- Job: it joins a lead-screw nut to the underside of a carriage that moves a microplate 256 mm front to back.
- Datum: the carriage's flat underside and the screw axis, which runs 19.5 mm below it. The carriage is an 8 mm aluminium plate.
- Nut: Tr8x8, with a body of 10.2 mm and a flange of 22 mm; its M3 fixing holes lie on a 16 mm circle.
- Load: up to 170 N along the screw, either way, when the motor stalls.
- Room: the rim of a drip pan lies 34 mm below the carriage. On one side, the skirt of a lens mount comes within 19 mm of the screw axis.
- Transport lock: with the carriage at its rear stop, a 6 mm screw is driven up from below, in line with the lead screw and 0.5 mm in front of the block. Its tip then stands 28 mm below the carriage, and the block must catch on it.
- Chamber: dark, up to 40 °C, with a chance of spilled liquid.
- Make 600 a year.

The nut hangs 19.5 mm below the carriage, so a stalled motor loads the joint with 170 x 19.5 = 3315 N mm.

A piece of 8 mm aluminium plate, 32 mm wide, carries that with 3315 / (32 x 8² / 6) = 9.7 MPa. Two M4 screws come down through the carriage into blind threads in the top edge. They are 4 mm from the edge about which the block tips, so each holds about 3315 / 4 / 2 = 414 N.

The block ends 13 mm below the screw axis. That backs the whole nut flange, radius 11 mm, and still clears the pan's rim by 1.5 mm. It also overlaps the tip of the transport lock by 4.5 mm. At 16 mm to each side of the axis it passes the lens mount with 3 mm to spare.

The nut's body has 0.15 mm of play all round in a 10.5 mm hole, so it can settle in line with the screw before its two M3 screws are tightened.

The outline is laser-cut. The top edge is then milled square, because it sets the nut's direction. Black anodising suits the dark chamber.

CAD program (build123d, mm):

```python
"""Nut block, drawn at its place in the machine: x runs to the rear, the carriage's underside is at z = 80, and the screw axis at y = -60, z = 60.5."""

from build123d import *

LENGTH, HALF, BOTTOM, TOP = 540, 196, 28.5, 325
SKIN, FLANGE, PANEL = 1.5, 18, 1
REAR = LENGTH - SKIN  # outer face of the rear panel
FAN = (-125, 243)
COOLER = (-123, 82)
INLET = (134, 58)
GAS = (172, 107)
PLUG = (-5, 88)
COOLER_EARS, FAN_HOLES = [(22, 32), (-23, -35)], 82.5
PLATE, BASE_Z, DECK_Z, FRAME_X, PARTITION_X, BRIDGE_X = 8, 30, 134, -22, 312, 330
FLOOR, DECK, INSIDE = BASE_Z + PLATE, DECK_Z + PLATE, FRAME_X + PLATE
SIDES = (134, -153)
DECK_HALF = 187
FRAME_TOP = 321
BASE_END = 528
HOOD_WALL_X = 388
HOOD_WALL = 2
READ_X, READ_Y = 100, -15  # the optical axis
BUSH_HEIGHT = 15
STAGE_RODS, CARRIAGE_X, CARRIAGE_Z, STAGE_SCREW = (90, -120), 238, 80, (-60, 60.5)
CARRIAGE_TOP = CARRIAGE_Z + PLATE
RAIL_X = 217
CROSS_SCREW = (256, 107)
CROSS_MOTOR_Y = -20
GUIDE_HEIGHT = 13
CARRIER_Z = CARRIAGE_TOP + GUIDE_HEIGHT
CARRIER_HALF = 72
CARRIER_THICK = 9
PUSHER_Y = -62.6
RUNNER = 4
DOOR_HALF = 130
NOTCHES = (113.25, -113.25, 86)
HEATER_GAP = 5
HEATER = (216, 250)
PAN_DEPTH = 3
DRAWER_X, DRAWER_Z, DRAWER_RODS, DRAWER_BUSH_X, DRAWER_SCREW = -36, 164, (62, -162), 171, (-162, 222)
DRAWER_TOP = DRAWER_Z + PLATE
BACK_X = 170
SLOT_PITCH = 30
SLOT_Y = -59
CLIP_SPAN = 69
LINK_Y = -95
SLOTS = [READ_X - SLOT_PITCH * k for k in (4, 3, 2, 1)]
LANDS = [x + SLOT_PITCH / 2 for x in SLOTS[::2]]
SHUTTER_RODS, SHUTTER_Z, SHUTTER_THICK, SHUTTER_SPRING, SLEEVE_END = (-48, -118), 153, 3, 215, 28
SILL_Z = 151
LIFT = (45, 100)
COLUMN_Y = 130
BRACKET = 3
ARM_Z = 146
LIFT_GUIDE_Z = 174.5
LIFT_MOTOR_Z = 215
PORT_Z = 255
GALLOWS_Z = 300
BARREL_FLANGE = 3
DETECTOR_HEIGHT = 10
MONO, MONO_WALL, MONO_FLOOR, LID, BEAM, SLIT_Y, WHEEL_R, GRATING_X = (150, 96, 52), 6, 4, 2, 28, 28, 18, 44
MODULES = (90, 110)
MONOS = [Pos(228, 135, DECK), Pos(456, -36, DECK) * Rot(0, 0, -90)]  # excitation, emission
GRATING_ANGLE = 20  # 1200 lines a mm: 230 to 1000 nm between 8 and 38 degrees, counted from the zero order
BOARD_X = 474
BOARD_Y = 20
BOARD_Z = 247
TRAY_LEG = 108
BOARD_HOLES = [(x, y) for x in (-54, 54) for y in (-77, 0, 77)]
SUPPLY = (420, 90)
REFERENCE = (480, 160, DECK)
UP, DOWN, FRONT, BACK, LEFT, RIGHT = (0, 0, 1), (0, 0, -1), (-1, 0, 0), (1, 0, 0), (0, 1, 0), (0, -1, 0)
ON = (Align.CENTER, Align.CENTER, Align.MIN)
CUT = Mode.SUBTRACT


def facing(way, *points):
    """Places whose z points that way."""
    return [Plane(p, x_dir=(0, 1, 0) if way[0] else (1, 0, 0), z_dir=way).location for p in points]


def grid(places, a, b=0):
    """Two or four places at centres a x b about each given one."""
    return [p * Pos(x, y) for p in places for x in sorted({-a / 2, a / 2}) for y in sorted({-b / 2, b / 2})]


def on_monos(places):
    return [m * p for m in MONOS for p in places]


STAGE_MOTOR, DRAWER_MOTOR = facing(FRONT, (PARTITION_X + PLATE, *STAGE_SCREW), (BRIDGE_X + PLATE, *DRAWER_SCREW))
STAGE_NUT, DRAWER_NUT = facing(BACK, (CARRIAGE_X + PLATE / 2, *STAGE_SCREW), (BACK_X + PLATE, *DRAWER_SCREW))
CROSS_MOTOR, = facing(LEFT, (CROSS_SCREW[0], CROSS_MOTOR_Y, CROSS_SCREW[1]))
CROSS_NUT, = facing(RIGHT, (CROSS_SCREW[0], READ_Y + CARRIER_HALF, CROSS_SCREW[1]))
LIFT_MOTOR, = facing(DOWN, (*LIFT, LIFT_MOTOR_Z))
LIFT_NUT = Pos(*LIFT, ARM_Z + BRACKET)
STAGE_BUSHES = facing(DOWN, *[(CARRIAGE_X, y, CARRIAGE_Z) for y in STAGE_RODS])
DRAWER_BUSHES = facing(UP, *[(DRAWER_BUSH_X, y, DRAWER_TOP) for y in DRAWER_RODS])
STAGE_ROD_Z, DRAWER_ROD_Z = CARRIAGE_Z - BUSH_HEIGHT, DRAWER_TOP + BUSH_HEIGHT
CROSS_GUIDE = Pos(RAIL_X, READ_Y, CARRIAGE_TOP) * Rot(0, 0, 90)
LIFT_GUIDE = Plane((LIFT[0], COLUMN_Y, LIFT_GUIDE_Z), x_dir=UP, z_dir=RIGHT).location
CARRIER = Pos(READ_X, READ_Y, CARRIER_Z)
ROD_ENDS = [*facing(FRONT, *[(FRAME_X, y, STAGE_ROD_Z) for y in STAGE_RODS], *[(FRAME_X, y, DRAWER_ROD_Z) for y in DRAWER_RODS]),
            *facing(BACK, *[(PARTITION_X + PLATE, y, STAGE_ROD_Z) for y in STAGE_RODS], *[(BRIDGE_X + PLATE, y, DRAWER_ROD_Z) for y in DRAWER_RODS])]  # in reamed seats
BARREL, CONDENSER, COLLIMATOR = [Pos(READ_X, READ_Y, z) for z in (ARM_Z + BRACKET, FLOOR + DETECTOR_HEIGHT, GALLOWS_Z + BRACKET)]
HEATERS = [*facing(UP, (READ_X, READ_Y, DECK_Z - HEATER_GAP)), *facing(DOWN, (READ_X, READ_Y, FLOOR + HEATER_GAP))]
HEATER_POSTS = grid([HEATERS[0], HEATERS[1] * Pos(0, 0, -PAN_DEPTH)], HEATER[0] - 16, HEATER[1] - 16)
BOARD = Pos(BOARD_X, BOARD_Y, BOARD_Z)
SLITS = [Plane((0, y, BEAM), x_dir=UP, z_dir=FRONT).location for y in (-SLIT_Y, SLIT_Y)]  # fibre side, lamp or tube side
WHEEL = Plane((0, WHEEL_R - SLIT_Y, BEAM), x_dir=UP, z_dir=BACK).location
GRATING, = facing(DOWN, (GRATING_X, 0, MONO[2] + LID))
COUNTER, = facing(LEFT, (READ_X, COLUMN_Y + BRACKET, PORT_Z))
FAN_SEAT, COOLER_SEAT, INLET_SEAT, GAS_SEAT, PLUG_SEAT = facing(BACK, *[(REAR, *p) for p in (FAN, COOLER, INLET, GAS, PLUG)])
EARTH_STUD, = facing(FRONT, (REAR, 15, 55))  # its head lies flush
EARTHS = [Pos(505, 60, FLOOR), Pos(505, 35, FLOOR), EARTH_STUD * Pos(0, 0, PANEL)]  # inlet's earth, bonding point, rear panel
HINGES = [(FRAME_X, s * (DOOR_HALF + 5.3)) for s in (1, -1)]
WALL_TIES = [(x, y) for x in (5, 215) for y in SIDES] + [(PARTITION_X + PLATE / 2, y) for y in (-100, 60)]
COVER_EDGE = FLANGE / 2 + 1
HEMS = facing(DOWN, *[(x, s * (HALF - COVER_EDGE - 0.5), BOTTOM) for x in (25, 280) for s in (-1, 1)])  # toothed washers earth the cover here
SUPPLY_FEET = grid(facing(DOWN, (*SUPPLY, BASE_Z)), 0, 78)
RETAINERS = [(x, SLOT_Y + s * (CLIP_SPAN + 4)) for x in LANDS for s in (-1, 1)]
LIFT_RAIL_HOLES = (-12.5, 12.5)
KEEPER_HOLES = [(x, PUSHER_Y + 8) for x in (68, 116)]
LID_HOLES = [(x, s * (MONO[1] - MONO_WALL) / 2) for x in (20, MONO[0] - 20) for s in (-1, 1)]
MONO_HOLES = [(75, -24), (75, 24), (114, 0)]
MIRROR_HOLES = facing(BACK, *[(MONO[0], y, BEAM + z) for y, z in ((0, -2), (-24, -9), (24, -9), (0, 10))])
SLIT_HOLES, WHEEL_HOLES, GRATING_HOLES = grid(SLITS, 16), grid([WHEEL * Rot(180, 0, 0)], 32), grid([GRATING], 23, 23)
SCREWS = {
    "Base screw": ("ISO4762 M4x16", facing(DOWN, *[(*p, BASE_Z) for p in WALL_TIES])),
    "Sill screw": ("ISO4762 M4x16", facing(DOWN, *[(FRAME_X + PLATE / 2, y, BASE_Z) for y in (-120, 120)])),
    "Deck screw": ("ISO4762 M4x16", facing(UP, *[(*p, DECK) for p in WALL_TIES])),
    "Frame screw": ("ISO4762 M4x16", facing(FRONT, *[(FRAME_X, y, DECK_Z + PLATE / 2) for y in (-112, 112)])),
    "Bridge screw": ("ISO4762 M4x16", facing(DOWN, *[(BRIDGE_X + PLATE / 2, y, DECK_Z) for y in (-160, 50)])),
    "Rod screw": ("ISO4762 M5x10", [p * Pos(0, 0, 1.2) for p in ROD_ENDS]),
    "Rail screw": ("ISO4762 M4x16", facing(FRONT, *[(FRAME_X, y, FRAME_TOP - PLATE / 2) for y in (-120, -40, 40, 120)])),
    "Collar screw": ("ISO4762 M3x16", facing(BACK, *[(INSIDE, *p) for p in ((-100, SILL_Z), (-22, SILL_Z), (48.5, 268), (-128, 279.5))])),
    "Hood screw": ("ISO7380 M3x8", [facing(way, (x, way[1] * (DECK_HALF + SKIN), DECK_Z + PLATE / 2))[0] for way in (LEFT, RIGHT) for x in (20, 190, 360)]),
    "Hood wall screw": ("ISO7380 M4x8", facing(UP, *[(HOOD_WALL_X + 12, y, DECK + HOOD_WALL) for y in (-150, 0, 150)])),
    "Stage bush screw": ("ISO7380 M5x16", grid([p * Pos(0, 0, -PLATE) * Rot(180, 0, 0) for p in STAGE_BUSHES], 50, 30.5)),
    "Drawer bush screw": ("ISO7380 M5x16", grid([p * Pos(0, 0, -PLATE) * Rot(180, 0, 0) for p in DRAWER_BUSHES], 50, 30.5)),
    "Stage motor screw": ("ISO4762 M3x12", grid([STAGE_MOTOR * Pos(0, 0, PLATE)], 31, 31)),  # NEMA 17
    "Drawer motor screw": ("ISO4762 M3x12", grid([DRAWER_MOTOR * Pos(0, 0, PLATE)], 31, 31)),
    "Cross motor screw": ("ISO4762 M2.5x12", grid([CROSS_MOTOR * Pos(0, 0, PLATE)], 23, 23)),  # NEMA 11
    "Lift motor screw": ("ISO4762 M2.5x6", grid([LIFT_MOTOR * Pos(0, 0, BRACKET)], 23, 23)),
    "Stage nut screw": ("ISO7380 M3x10", grid([STAGE_NUT * Pos(0, 0, 3.5)], 16)),
    "Drawer nut screw": ("ISO7380 M3x10", grid([DRAWER_NUT * Pos(0, 0, 3.5)], 16)),
    "Cross nut screw": ("ISO7380 M3x10", grid([CROSS_NUT * Pos(0, 0, 3)], 14)),
    "Lift nut screw": ("ISO7380 M3x6", grid([LIFT_NUT * Pos(0, 0, 3)], 14)),
    "Nut block screw": ("ISO7380 M4x16", grid(facing(UP, (CARRIAGE_X, STAGE_SCREW[0], CARRIAGE_TOP)), 0, 20)),
    "Motor plate screw": ("ISO7380 M3x12", grid(facing(DOWN, (CROSS_SCREW[0], CROSS_MOTOR_Y + PLATE / 2, CARRIAGE_Z)), 15)),
    "Cross link screw": ("ISO7380 M3x16", grid(facing(LEFT, (RAIL_X + 1, READ_Y + CARRIER_HALF + PLATE, CARRIER_Z + CARRIER_THICK / 2)), 16)),
    "Cross rail screw": ("ISO4762 M3x8", [CROSS_GUIDE * Pos(x, 0, 3.5) for x in (-75, -50, 50, 75)]),
    "Lift rail screw": ("ISO4762 M4x8", [LIFT_GUIDE * Pos(x, 0, -BRACKET) * Rot(180, 0, 0) for x in LIFT_RAIL_HOLES]),
    "Carrier screw": ("ISO7380 M3x12", grid([CROSS_GUIDE * Pos(0, 0, GUIDE_HEIGHT + CARRIER_THICK)], 20, 20)),
    "Arm screw": ("ISO7380 M3x6", grid([LIFT_GUIDE * Pos(0, 0, GUIDE_HEIGHT + BRACKET)], 20, 20)),
    "Keeper screw": ("ISO7380 M3x8", [CARRIER * Pos(*p, CARRIER_THICK + 1) for p in KEEPER_HOLES]),
    "Runner screw": ("ISO7380 M3x10", [CARRIER * p for p in facing(LEFT, *[(x, CARRIER_HALF + RUNNER, 5.5) for x in (-30, 60)])]),
    "Head screw": ("ISO7380 M3x6", grid([BARREL * Pos(0, 0, BARREL_FLANGE)], 28)),
    "Collimator screw": ("ISO7380 M3x10", [COLLIMATOR]),  # draws it against three set screws, which aim it
    "Aiming screw": ("ISO4026 M3x5", [COLLIMATOR * Rot(0, 0, a) * Pos(0, 9, 0.5) for a in (0, 120, 240)]),
    "Condenser screw": ("ISO7380 M3x8", grid([CONDENSER * Pos(0, 0, BARREL_FLANGE)], 32)),
    "Detector screw": ("ISO4762 M4x16", grid(facing(DOWN, (READ_X, READ_Y, BASE_Z)), 0, 30)),
    "Upper heater screw": ("ISO7380 M3x12", [p * Pos(0, 0, HEATER_GAP + PLATE) for p in HEATER_POSTS[:4]]),
    "Lower heater screw": ("ISO7380 M3x12", [p * Pos(0, 0, PAN_DEPTH + HEATER_GAP + PLATE) for p in HEATER_POSTS[4:]]),
    "Column screw": ("ISO4762 M4x10", facing(UP, *[(x, COLUMN_Y + 17, DECK + BRACKET) for x in (35, 95)])),
    "Counter screw": ("ISO4762 M3x8", grid([COUNTER * Pos(0, 0, -BRACKET) * Rot(180, 0, 0)], 28)),
    "Back screw": ("ISO7380 M4x16", facing(DOWN, *[(BACK_X + PLATE / 2, y, DRAWER_Z) for y in (-128, -80, 20)])),
    "Retainer screw": ("ISO7380 M3x8", facing(UP, *[(*p, DRAWER_TOP + 0.8) for p in RETAINERS])),
    "Slot board screw": ("ISO7380 M3x5", facing(UP, *[(x, LINK_Y, DRAWER_TOP - 2.4) for x in (*LANDS, READ_X - SLOT_PITCH / 2)])),
    "Shutter screw": ("ISO7380 M4x10", facing(FRONT, *[(DRAWER_X - SHUTTER_THICK, y, SHUTTER_Z) for y in SHUTTER_RODS])),
    "Spring screw": ("ISO7380 M4x8", facing(BACK, *[(SLEEVE_END + SHUTTER_SPRING + 1, y, SHUTTER_Z) for y in SHUTTER_RODS])),
    "Hinge screw": ("ISO10642 M3x14", facing(BACK, *[(INSIDE, y, z) for _, y in HINGES for z in (106, 122)])),
    "Door stop screw": ("ISO4762 M3x6", facing(FRONT, *[(FRAME_X, y, 122) for y in NOTCHES[:2]])),
    "Box screw": ("ISO4762 M4x10", on_monos([Pos(*p, MONO_FLOOR) for p in MONO_HOLES])),
    "Lid screw": ("ISO7380 M3x8", on_monos([Pos(*p, MONO[2] + LID) for p in LID_HOLES])),
    "Fibre screw": ("ISO7380 M3x8", on_monos([p * Pos(0, 0, 2.3) for p in SLIT_HOLES[:2]])),
    "Slit screw": ("ISO7380 M3x6", on_monos([p * Pos(0, 0, 0.3) for p in SLIT_HOLES[2:]])),
    "Wheel motor screw": ("ISO7380 M3x6", on_monos([p * Pos(0, 0, 1) for p in WHEEL_HOLES])),
    "Grating motor screw": ("ISO4762 M2.5x6", on_monos([p * Pos(0, 0, LID) for p in GRATING_HOLES])),
    "Holder set screw": ("ISO4026 M3x5", on_monos([GRATING * Rot(0, 0, GRATING_ANGLE) * p for p in facing(BACK, (7.5, 0, 10.5))])),
    "Wheel set screw": ("ISO4026 M3x4", on_monos([WHEEL * p for p in facing(BACK, (4.5, 0, 13.5))])),
    "Mirror screw": ("ISO4762 M3x14", on_monos(MIRROR_HOLES[:1])),  # draws the mirror against three set screws, which tip, tilt and focus it
    "Focus screw": ("ISO4026 M3x8", on_monos(MIRROR_HOLES[1:])),
    "Module screw": ("ISO4762 M4x10", grid([m * Pos(-length - 6, SLIT_Y, 4) for m, length in zip(MONOS, MODULES)], 0, 24)),
    "Reference screw": ("ISO4762 M4x16", grid(facing(DOWN, (*REFERENCE[:2], DECK_Z)), 0, 24)),
    "Supply screw": ("ISO4762 M3x20", [p * Pos(0, 0, 0.8) for p in SUPPLY_FEET]),
    "Earth screw": ("ISO4762 M4x8", [p * Pos(0, 0, 1.3) for p in EARTHS[:2]]),
    "Tray screw": ("ISO4762 M4x8", facing(UP, *[(x, TRAY_LEG + 11, DECK + SKIN) for x in (465, 498)])),
    "Board screw": ("ISO7380 M3x6", [BOARD * Pos(*p, 1.6) for p in BOARD_HOLES]),
    "Fascia screw": ("TAPPING 3.5x14", facing(BACK, *[(INSIDE, s * y, z) for y, z in ((168, 78), (180, 265)) for s in (-1, 1)])),
    "Brow screw": ("TAPPING 3.5x19", facing(BACK, *[(INSIDE, y, 303) for y in (-165, 165)])),
    "Cap screw": ("TAPPING 3.5x19", facing(BACK, *[(INSIDE, y, 303) for y in (-140, 140)])),
    "Pod screw": ("TAPPING 3.5x19", facing(BACK, (INSIDE, 88, 272), (INSIDE, 155, 268))),
    "Panel screw": ("ISO7045 M3x5", facing(BACK, *[(REAR, y, z) for y in (-54, 48.5) for z in (247, 272)])),
    "Flange screw": ("ISO7045 M4x8", facing(DOWN, *[(BASE_END - 8, y, BASE_Z - PANEL) for y in (-125, -15, 95)])),
    "Fan screw": ("ISO4762 M4x35", grid([FAN_SEAT * Pos(0, 0, -26) * Rot(180, 0, 0)], FAN_HOLES, FAN_HOLES)),
    "Cooler screw": ("ISO7380 M3x8", [COOLER_SEAT * Pos(*p) for p in COOLER_EARS]),
    "Inlet screw": ("ISO7380 M3x8", grid([INLET_SEAT * Pos(0, 0, 4)], 0, 40)),
    "Cover screw": ("ISO7045 M4x6", facing(BACK, *[(LENGTH, y, TOP - COVER_EDGE) for y in (-150, 0, 150)], *[(LENGTH, s * (HALF - COVER_EDGE), z) for s in (-1, 1) for z in (62, 205)])),
    "Hem screw": ("ISO7380 M4x8", [p * Pos(0, 0, 0.5) for p in HEMS]),
}
PITCH = {2.5: 0.45, 3: 0.5, 4: 0.7, 5: 0.8, 6: 1}


def sized(name):
    """Diameter and length of that screw."""
    return map(float, SCREWS[name][0].split()[1].lstrip("M").split("x"))


def heads(name):
    return SCREWS[name][1]


def block(x0, x1, y0, y1, z0, z1, mode=Mode.ADD):
    with Locations((x0, y0, z0)):
        Box(x1 - x0, y1 - y0, z1 - z0, align=Align.MIN, mode=mode)


def round_bar(d, z0, z1, places=(Pos(),), mode=Mode.ADD):
    with Locations(*[p * Pos(0, 0, z0) for p in places]):
        Cylinder(d / 2, z1 - z0, align=ON, mode=mode)


def bore(d, z0, z1, places=(Pos(),)):
    round_bar(d, z0, z1, places, CUT)


def tap(*names):
    """Tapped through holes for these screws."""
    for name in names:
        d, length = sized(name)
        bore(d, -length - 6, 0, heads(name))


def blind_tap(d, length, places):
    """A thread 2 deeper than the screw, on a core hole 2 deeper again."""
    bore(d, -length - 2, 0, places)
    bore(d - PITCH[d], -length - 4, 0, places)


def tap_blind(*names):
    for name in names:
        blind_tap(*sized(name), heads(name))


with BuildPart() as plate:
    block(CARRIAGE_X - PLATE / 2, CARRIAGE_X + PLATE / 2, STAGE_SCREW[0] - 16, STAGE_SCREW[0] + 16, STAGE_SCREW[1] - 13, CARRIAGE_Z)
    bore(10.5, -PLATE, 0, [STAGE_NUT])
    tap("Stage nut screw")
    tap_blind("Nut block screw")

result = plate.part
```
